- Softens the end of a prosthetic knee's bending, just before metal meets metal.
- Sits in a side link, in a round seat 8 mm across and 4.9 mm deep from floor to mouth.
- The seat breaks through the link's stop edge, which passes 2 mm from the seat's centre.
- Over the last 9° of bending, a flat flank on the neighbouring block closes the final 2 mm to that edge. The edges of both side links then share the 200 N m of a wearer sitting back on the heel.
- It must stay in place with no other part holding it, in sweat and dust.
- Two per knee, 1,000 a year.

A plain roller is enough. In an 8 mm seat cut 2 mm from its centre, it stands 2 mm proud of the stop edge, which is the travel to be cushioned. The opening there is 2 × √(4² − 2²) = 6.9 mm wide, so the roller cannot leave sideways.

It is moulded in TPU, 4.6 mm long, which leaves 0.3 mm below the seat's mouth. The diameter is 8.30 mm at the floor end and 8.14 mm at the other, from 1° of draft. Both exceed the seat, so it grips along its length, and with the wide end innermost the taper does not help it creep out. The outer rim has a 0.4 mm radius. The metal edge limits the squeeze, so the pad never carries the full stop load.

The model, in build123d:

```python
"""Flexion pad."""

import math
from build123d import *

PAD_TIGHT = 0.3
BUFFER_D = 8
BUFFER_L = 4.6
DRAFT = 1


def blend(before, radius, after):
    """The wheel of that radius which touches two others."""
    p, q = Vector(*before[:2]), Vector(*after[:2])
    a, b, gap = radius - (*before, 0)[2], radius - (*after, 0)[2], (q - p).length
    turn = math.degrees(math.acos((a**2 + gap**2 - b**2) / (2 * abs(a) * gap)))
    centre = p + (q - p).normalized().rotate(Axis.Z, math.copysign(turn, a * b * radius)) * abs(a)
    return centre.X, centre.Y, radius


def belt(*wheels):
    """The face inside a belt laid anticlockwise round wheels (x, y, radius). A negative radius is hollow, none is a corner, and a radius alone blends its neighbours."""
    wheels = [w if isinstance(w, tuple) else blend(wheels[k - 1], w, wheels[(k + 1) % len(wheels)]) for k, w in enumerate(wheels)]
    wheels = [(Vector(w[0], w[1]), (*w, 0)[2]) for w in wheels]
    runs = []
    for (p, r), (q, s) in zip(wheels, wheels[1:] + wheels[:1]):
        lean = (s - r) / (q - p).length
        way = math.atan2((q - p).Y, (q - p).X) - math.asin(round(lean) if abs(abs(lean) - 1) < 1e-9 else lean)
        along = Vector(math.cos(way), math.sin(way))
        runs.append((p + Vector(along.Y, -along.X) * r, q + Vector(along.Y, -along.X) * s, along))
    edges = []
    for (_, r), before, after in zip(wheels, runs[-1:] + runs, runs):
        if r:
            edges.append(Edge.make_tangent_arc(before[1], before[2], after[0]))
        if (after[1] - after[0]).length > 1e-6:
            edges.append(Edge.make_line(*after[:2]))
    return Face(Wire(edges))


def rounded(*corners):
    """A polygon of corners (x, y, radius), anticlockwise; the radius may be left off."""
    points, wheels = [Vector(c[0], c[1]) for c in corners], []
    for k, corner in enumerate(corners):
        radius = corner[2] if len(corner) > 2 else 0
        u, v = (points[k - 1] - points[k]).normalized(), (points[(k + 1) % len(points)] - points[k]).normalized()
        centre = points[k] + (u + v).normalized() * radius / math.sin(math.radians(u.get_angle(v) / 2)) if radius else points[k]
        wheels.append((centre.X, centre.Y, math.copysign(radius, v.cross(u).Z)))
    return belt(*wheels)


def turned(section):
    """Revolves a half section, drawn as (radius, z), about z."""
    revolve(Plane.XZ * section, Axis.Z)


r = (BUFFER_D + PAD_TIGHT) / 2
with BuildPart() as pad:
    turned(rounded((0, 0), (r, 0), (r - BUFFER_L * math.tan(math.radians(DRAFT)), BUFFER_L, 0.4), (0, BUFFER_L)))

result = pad.part
```
